This plate closes the top of a round robot body, 1,000 a year, inside a shell of 222 mm inner radius whose front is a flat with its inner face 212.2 mm ahead of the centre. From that centre, four uprights offer an M3 thread each at radius 203 and 55 and 125 degrees either side of the front; a 78 mm laser scanner comes up through the plate 149 mm ahead, on a bracket that hangs from four M3 points at 45 mm to each side and 22 fore and aft of the scanner's axis. Four 40 mm posts stand on it at 121 mm to each side and 10 back, and 80 to each side and 131 back, each with three M4 screws and two 4 mm pins on a 32 mm circle and a 22 mm cable hole. The screws run through the plate into a support below each post, on which the post presses with up to 550 N; the rear two can also pull up with 200 N, when the payload's centre lies forward.

Since the posts stand directly over their supports and are screwed to them, the plate is only squeezed, by the load with less than 1 MPa under a post, and does not have to carry the load across a span. Laser-cut 5052 aluminium, 2.5 mm thick, is enough, and it is powder coated.

The disc has a radius of 221.6 mm and a flat at 211.9, so 0.3 to 0.4 mm remains to the shell all round, and 0.2 to 0.3 once it is coated. The scanner's opening is 84 mm, 3 mm clear of it. Its bracket hangs on self-clinching standoffs in four 4.2 mm holes, which need no nuts on top.

The uprights' screws are countersunk and lie flush. The pin holes are 4.2 mm, close enough to place the posts, while the screws have 4.5 mm. The pin holes must be plugged for the coating, since 0.06 to 0.1 mm of powder on their walls would narrow them to 4.0 to 4.1 mm, too tight for the pins. The standoffs are pressed in before it, and their threads plugged. The upper edges of rim and scanner opening are chamfered 0.4 mm, because hands meet them in service.

The part in CadQuery (millimetres):

```python
"""Deck. The front is -y, azimuths count from there, and the underside lies on z = 0."""

import math
import cadquery as cq

DISC_T = 2.5
CLEAR = {2.5: 2.9, 3: 3.4, 4: 4.5, 5: 5.5, 6: 6.6}  # ISO 273 clearance holes
SHANK = {3: 4.2, 4: 5.4, 6: 8.7}  # holes for self-clinching nuts and standoffs
SINK = 2.24  # ISO 10642 head, in screw diameters
EDGE = 0.4  # chamfer on turned and milled edges; in a large plate, large openings have it too
SEAM = 55  # azimuth of the front uprights
UPRIGHTS = (SEAM, 180 - SEAM, 180 + SEAM, -SEAM)
HANGERS = (90, 44)
DECK_R = 221.6
DECK_FLAT = 211.9
DECK_SCREW_R = 203
LIDAR_Y = -149
LIDAR_HOLE = 84
POST_PCR = 16
POST_SCREW_START = 30
POST_WAY = 22
POST_PIN_HOLE = 4.2
SIDE_X, SIDE_POST_Y, REAR_POST_X, SLOT_Y = 121, 10, 80, 131
SIDE_POSTS = [(s * SIDE_X, SIDE_POST_Y) for s in (1, -1)]
REAR_POSTS = [(s * REAR_POST_X, SLOT_Y) for s in (1, -1)]


def around(azimuth, r, across=0):
    """x and y of the point r out from the centre at that azimuth, and across to its side."""
    s, c = math.sin(math.radians(azimuth)), math.cos(math.radians(azimuth))
    return (r * s + across * c, across * s - r * c)


def grid(pitches, x=0, y=0):
    return [(x + i * pitches[0] / 2, y + j * pitches[1] / 2) for i in (1, -1) for j in (1, -1)]


def circle_of(count, r, start=0, x=0, y=0):
    return [(x + r * math.cos(a), y + r * math.sin(a)) for a in (math.radians(start + 360 * k / count) for k in range(count))]


def post_screws(*posts):
    return [p for x, y in posts for p in circle_of(3, POST_PCR, POST_SCREW_START, x, y)]


def post_pins(*posts):
    """Two pins between the screws, so that a post fits one way only."""
    return [p for x, y in posts for p in circle_of(3, POST_PCR, POST_SCREW_START + 60, x, y)[:2]]


DECK_HOLES = [around(a, DECK_SCREW_R) for a in UPRIGHTS]
HANGER_HOLES = grid(HANGERS, 0, LIDAR_Y)

flat_x = math.sqrt(DECK_R**2 - DECK_FLAT**2)  # half the length of the front flat

# the outline and the lidar opening, chamfered on the upper face
deck = (
    cq.Workplane("XY")
    .moveTo(flat_x, -DECK_FLAT)
    .threePointArc((0, DECK_R), (-flat_x, -DECK_FLAT))
    .close()
    .moveTo(0, LIDAR_Y)
    .circle(LIDAR_HOLE / 2)
    .extrude(DISC_T)
    .faces(">Z")
    .edges()
    .chamfer(EDGE)
)

deck = (
    deck.faces(">Z")
    .workplane(origin=(0, 0, DISC_T))
    .pushPoints(HANGER_HOLES)
    .hole(SHANK[3])
    .pushPoints(SIDE_POSTS + REAR_POSTS)
    .hole(POST_WAY)
    .pushPoints(post_screws(*SIDE_POSTS, *REAR_POSTS))
    .hole(CLEAR[4])
    .pushPoints(post_pins(*SIDE_POSTS, *REAR_POSTS))
    .hole(POST_PIN_HOLE)
    .pushPoints(DECK_HOLES)
    .cskHole(CLEAR[3], 3 * SINK, 90)
)

result = deck
```
